The lower end of this screw is the adjustable upper stop of a pipette's plunger. One turn must move it 0.5 mm, over 13.5 mm of range, with solid end stops a quarter of a millimetre beyond each end.

It runs in a fixed plastic nut, M6 x 0.5 and 5 mm long. At the highest setting the stop face lies 2.75 mm below the nut's lower face. A ring, 5.00 mm bore, 7.5 mm outside and 2.5 mm long, is pressed on the lower end flush with the stop face, and serves as one end stop.

A 3 mm hexagon rod passes right through. It turns the screw with up to 60 N mm and slides 18 mm in it at each stroke. Above the nut there is a bore of 7.4 mm for 19.9 mm. The plunger's spring presses on the stop face with 8 to 12 N. The whole is steamed at 121 °C. Yearly need: 4,000.

Thread, stop face and ring seat must run true to each other, so the screw is turned from stainless 303, which cuts cleanly and bears steam.

The end stops set the length. Between the pressed ring and the head there must be 5 mm of nut, 13.5 mm of range and two overruns of 0.25 mm: 19 mm in all. The head is 7 mm across, to pass the 7.4 mm bore, and 5 mm long, which makes 26.5 mm overall.

The hexagon is broached at 3.05 mm across flats, 0.05 mm over the rod. A hexagon sliding along the full length would drag, so most of the bore is first drilled to 3.6 mm, just wider than the hexagon's 3.52 mm corners. Only about the top 7 mm then guides and drives.

The lower end is turned to 5.03 mm for the ring's press, with a small lead-in and a shoulder at 2.5 mm that sets the ring flush.

The model, in build123d:

```python
"""Volume screw."""

from build123d import *

CUT = Mode.SUBTRACT
LEAD = 0.5
TURNS = 27
OVERRUN = 0.25
VOLUME_THREAD = (6, LEAD)
VOLUME_NUT_L = 5
STOP_BORE = 5
STOP_L = 2.5
SCREW_BORE = 3.6
SCREW_HEAD = STOP_L + VOLUME_NUT_L + TURNS * LEAD + 2 * OVERRUN
SOCKET_AF = 3.05


def across(x):
    """The plane square to the pipette's axis at x; its own x and y are Y and Z."""
    return Plane.YZ.offset(x)


def turned(*outline, mode=Mode.ADD, at=Pos()):
    """Revolves an outline of (x, radius) about the X axis."""
    with BuildSketch() as section:
        Polygon(*outline, align=None)
    return add_solid(at * revolve(section.sketch, Axis.X, mode=Mode.PRIVATE), mode)


def add_solid(solid, mode):
    return solid if mode == Mode.PRIVATE else add(solid, mode=mode)


def hexagon(af, x0, x1, mode=Mode.ADD):
    with BuildSketch(across(x0)) as section:
        RegularPolygon(af / 2, 6, major_radius=False)
    extrude(section.sketch, x1 - x0, mode=mode)


def screw_outline():
    r, end, top = VOLUME_THREAD[0] / 2, STOP_BORE / 2 + 0.015, SCREW_HEAD + 5
    return [(0, 0), (0, end - 0.1), (0.25, end), (STOP_L, end), (STOP_L, r - 0.2), (STOP_L + 0.2, r), (SCREW_HEAD - 1, r), (SCREW_HEAD - 1, 2.65),
            (SCREW_HEAD, 2.65), (SCREW_HEAD, 3.5), (top, 3.5), (top, 0)]


with BuildPart() as screw:
    turned(*screw_outline())
    turned((0, 0), (0, SCREW_BORE / 2), (SCREW_HEAD - 2, SCREW_BORE / 2), (SCREW_HEAD - 1.35, 0), mode=CUT)
    hexagon(SOCKET_AF, 0, SCREW_HEAD + 5, CUT)

result = screw.part
```
